Between the first two stations of a rinse tank stands a wall that water spills over. It sets the upstream water level at 711.2 mm above the tank's floor. The long PP walls on either side are 762 mm apart; it is welded to them and to the floor, on both faces. Two upright ribs, 12.7 mm wide and 457.2 mm apart on centres, are welded to its downstream face.

Flow is 10 to 40 L/min, spread over the full width; at the low end the film over the crest is only about 2.5 mm deep. Either station may be drained while the other stays full, so it must bear up to 7 kPa at the floor from one side. The water is at 15 to 60 °C and carries dilute acids and caustic. We build 20 tanks a year, with one of these in each.

A film of 2.5 mm decides how the crest is made: an edge that is out by that much would leave part of the width dry. The weir is therefore routed from PP sheet, with crest and foot cut in one setting so that they are straight and parallel.

The plate is 762 mm wide and 711.2 mm high, and stands directly on the floor. The crest is a plain square edge, without notches, so the water spreads over the whole width.

Thickness follows from the drained case. At mid-height the pressure is 3.5 kPa, and a strip clamped between the walls sees 3.5 kPa × (0.762 m)² / 12 = 169 N·m per metre. In 19.05 mm sheet that is 2.8 MPa; in 12.7 mm it would be 6.3 MPa, with over three times the bow. PP creeps when warm, so I take the thicker sheet and count the ribs as reserve.

CAD program (OpenSCAD, mm):

```openscad
// Low weir, which station 2 spills over; stations 3 and 4 have higher ones.
// Drawn lying flat: the foot, which stands on the floor, is at y = 0, the crest toward +y, and the downstream face on z = 0.

$fn = 96;

IN = 25.4;
INSIDE_W = 30 * IN;
PLATE = 0.75 * IN;  // base, walls and rim
STATIONS = 4;
WEIR_T = 0.75 * IN;  // the three weirs bear the whole head when the next station is drained
LOW_CREST = 28 * IN;
CREST_STEP = 0.75 * IN;
WEIR_H = [for (n = [1 : STATIONS - 1]) LOW_CREST + n * CREST_STEP - PLATE];
station = 2;
length = INSIDE_W;
height = WEIR_H[station - 2];
thickness = WEIR_T;

translate([-length / 2, 0, 0])
    cube([length, height, thickness]);
```
